Two small mitre gears in a robot's wrist must mesh with the right play, but the castings and bearings round them add up their tolerances. One gear's shaft is carried by a flanged trunnion, so the trunnion's distance from the wrist body sets the mesh. Design what goes between them.

All diameters are in mm about the shaft's axis. The trunnion has a 50 spigot that enters the body, and a flat face out to 82. Eight M5 screws on a 62 circle pull it against the body's flat end with about 10 kN each. The gap is nominally 0.5, and fitters need to set it in steps of 0.05. The trunnion also carries part of the welding gun's weight, so the joint must not settle. Greasy surroundings. One per robot, 1,000 robots a year.

The joint carries load, so the filler must be flat metal all round the screws. It is a ring of DC01 sheet, 0.5 thick as drawn and stocked in steps of 0.05. One step moves the gear enough to change the flank play by 2 x 0.05 x sin 45° x tan 20° = 0.026 mm, which is fine enough for setting a mesh.

The ring is 74 outside and 50.5 inside, so the spigot centres it. Eight 5.5 holes on the 62 circle leave at least 3 mm of metal to either edge, enough to handle it without tearing.

The screws' 80 kN spread over about 2,100 mm², or 38 MPa. Steel bears that without creeping; a plastic shim would settle and loosen the screws. Laser cutting suits a flat part that comes in many thicknesses.

The model, in CadQuery:

```python
"""Cross shim."""

import math
import cadquery as cq

CLEAR = {3: 3.4, 4: 4.5, 5: 5.5, 6: 6.6, 8: 9, 10: 11, 12: 13.5, 16: 17.5, 20: 24}


def polar(r, degrees):
    return r * math.cos(math.radians(degrees)), r * math.sin(math.radians(degrees))


def circle_of(count, d, start=0):
    """A bolt circle."""
    return [polar(d / 2, start + 360 * k / count) for k in range(count)]


SHIM_T = 0.5


def shim(d, bore, size, holes):
    """Lies under the trunnion's flange, and is picked in steps of 0.05 to set the mitre gears' mesh."""
    return (
        cq.Workplane("XY")
        .circle(d / 2)
        .circle((bore + 0.5) / 2)
        .pushPoints(holes)
        .circle(CLEAR[size] / 2)
        .extrude(SHIM_T)
    )


CROSS_BORE = 50
TRUNNION_HOLES = circle_of(8, 62)

result = shim(74, CROSS_BORE, 5, TRUNNION_HOLES)
```
